A drone's folding arm is locked open by this sliding piece. Positions run along its slide from the axis of the thumb pad's stem; minus is toward the hull.

- Channel in the arm: 3.8 mm wide and 3.3 high, ending at -11.
- Hull: a fixed upright face starts at -11.4, 1.8 mm beside the slide's centre line, and runs on toward the hull, closing in on that line at 10°. The piece must wedge along it until all play is gone.
- A coil spring, 3 mm across, pushes at +3.2 with 2 N, and with 3.8 N when drawn back 5.5 mm.
- The pad's stem, 3.4 x 1.8 mm, comes from above and is to be fixed here for good, with nothing standing out below.
- A hand forcing the arm puts 37 N on the wedging flank.
- 400,000 a year; no oil.

The piece slides and wedges without oil, so it is acetal, moulded lying flat. It is 3.6 mm wide and 3 mm high, which leaves 0.1 to 0.15 mm of play at each side in its channel.

From -11.4 to its end at -15.6 the nose tapers by 10° on each side. The flank lies flat along the hull's face and doesn't touch it on a corner. The spring pushes the taper in until the arm is tight, and wear only lets it go further.

The 37 N act about 2.5 mm outside the channel and bend the nose with 93 N mm. At the start of the slot in the middle, the weakest section there, that is about 15 MPa, well within what acetal bears. The slot, 6.5 x 1.4 mm, keeps the walls beside it at 1.1 mm.

The stem passes through a fitted hole and is melted into a pocket 1.2 mm deep underneath, so its head stays inside.

The part in FreeCAD (millimetres):

```python
"""Latch bolt. The spring drives its tapered nose along the keeper until the open arm is tight on its stop pad; the taper locks itself."""

import math
import FreeCAD as App
import Part
from FreeCAD import Vector

SLIP = 0.1
BOLT_X, BOLT_W, BOLT_H, STEM_X, STEM = (-73.8, -55), 3.6, 3, -58.2, (3.4, 1.8)
WEDGE_X = -69.6
WEDGE = 10
STAKE = (4.4, 0.8)
STAKE_POCKET = 1.2
NOSE_CHAMFER = 0.3


def tan(degrees):
    return math.tan(math.radians(degrees))


def centred_box(length, width, z0, height):
    return Part.makeBox(length, width, height, Vector(-length / 2, -width / 2, z0))


def stake_pocket():
    return centred_box(STAKE[0] + 2 * SLIP, STEM[1] + SLIP, -BOLT_H / 2, STAKE_POCKET)


def slot(x, length, width):
    """A slot through the bolt, centred at x, with round ends."""
    r, z = width / 2, -BOLT_H / 2
    xa, xb = x - length / 2 + r, x + length / 2 - r
    wire = Part.Wire([
        Part.LineSegment(Vector(xa, -r, z), Vector(xb, -r, z)).toShape(),
        Part.Arc(Vector(xb, -r, z), Vector(xb + r, 0, z), Vector(xb, r, z)).toShape(),
        Part.LineSegment(Vector(xb, r, z), Vector(xa, r, z)).toShape(),
        Part.Arc(Vector(xa, r, z), Vector(xa - r, 0, z), Vector(xa, -r, z)).toShape(),
    ])
    return Part.Face(wire).extrude(Vector(0, 0, BOLT_H))


half = BOLT_W / 2
nose = half - (WEDGE_X - BOLT_X[0]) * tan(WEDGE)
flank = [
    (BOLT_X[1], half),
    (WEDGE_X, half),
    (BOLT_X[0] + NOSE_CHAMFER * math.cos(math.radians(WEDGE)), nose + NOSE_CHAMFER * math.sin(math.radians(WEDGE))),
    (BOLT_X[0], nose - NOSE_CHAMFER),
]
outline = flank + [(x, -y) for x, y in flank[::-1]]
points = [Vector(x - STEM_X, y, -BOLT_H / 2) for x, y in outline]
bolt = Part.Face(Part.makePolygon(points + points[:1])).extrude(Vector(0, 0, BOLT_H))
bolt = bolt.cut(centred_box(STEM[0] + SLIP, STEM[1] + SLIP, -BOLT_H / 2, BOLT_H))
bolt = bolt.cut(slot(-6.8, 6.5, 1.4))

nose_top = Vector(BOLT_X[0] - STEM_X, 0, BOLT_H / 2)
bolt = bolt.Solids[0].makeChamfer(0.4, [e for e in bolt.Edges if e.CenterOfMass.distanceToPoint(nose_top) < 1e-4])
bolt = bolt.cut(stake_pocket()).removeSplitter()

result = bolt
Part.show(result)
```
